Design the leg that carries a mower's right front caster and lets it trail. Datum is the swivel's upright axis at ground level. The wheel is 86 mm in diameter and 36 mm wide, centred sideways on that axis, with its axle 43 mm up and 24 mm behind. Its two bearings have 8 mm bores and occupy the axle from 14 mm inboard to 3 mm outboard; a ring welded on inboard of them and an M8 lock nut outboard, 9.2 mm high, hold them.

Higher up, a swivel sleeve of 8.1 mm bore is welded on from 94 to 131 mm. Another such nut seats on its top, and a small magnet is glued to the leg's end above it. The wheel brings up to 83 N upward. The wheel's outer side must stay free. Wet grass all season; 4,000 a year.

A single bent rod does the whole job: swivel pin, leg and axle, with no joint between them to loosen. Stainless 304 bends and welds well and needs no coating in wet grass. The rod is 7.94 mm thick, which slips into the 8 mm bearings and takes M8 threads.

From the top at 141 mm it runs straight down through the sleeve. Above the tyre it turns forward and inboard, then slants back down beside the wheel to the axle. The slanting part lies 27 mm inboard, which leaves 5 mm to the tyre's side and keeps the outer side free. Three bends, all of 10 mm radius, need one set of bending tools.

The foremost corner sees the longest lever, 40 mm lengthwise and 27 mm sideways, or 48 mm. With 83 N that is 4.0 Nm and, on 49 mm³, 82 MPa. Each end has 13 mm of thread. The axle's end stands 14 mm outboard, enough for its lock nut.

CAD program (FreeCAD, mm):

```python
"""Right stem."""

import math
import FreeCAD as App
import Part
from FreeCAD import Vector

CASTER_R = 43
TRAIL = 24
STEM_D = 25.4 * 5 / 16  # fits the 8 mm bore of 608 bearings
STEM_BEND = 10
STEM_TOP_Z = 141
STEM_PATH = [(0, 0, STEM_TOP_Z), (0, 0, 87), (-16, 27, 77), (TRAIL, 27, CASTER_R), (TRAIL, -14, CASTER_R)]


def mirror_y(shape):
    return shape.mirror(Vector(0, 0, 0), Vector(0, 1, 0))


def wire_path(points, radius):
    """Straights and bends through points."""
    points, edges = [Vector(*point) for point in points], []
    start = points[0]
    for before, point, after in zip(points, points[1:], points[2:]):
        u, v = (point - before).normalize(), (after - point).normalize()
        half = u.getAngle(v) / 2
        leg = radius * math.tan(half)
        middle = point + (v - u).normalize() * (radius / math.cos(half) - radius)
        bend_start, bend_end = point - u * leg, point + v * leg
        edges += [Part.makeLine(start, bend_start), Part.Arc(bend_start, middle, bend_end).toShape()]
        start = bend_end
    return Part.Wire([*edges, Part.makeLine(start, points[-1])])


def make_left_stem():
    profile = Part.Wire(Part.makeCircle(STEM_D / 2, Vector(*STEM_PATH[0])))
    return wire_path(STEM_PATH, STEM_BEND).makePipeShell([profile], True, False)


result = mirror_y(make_left_stem())
Part.show(result)
```
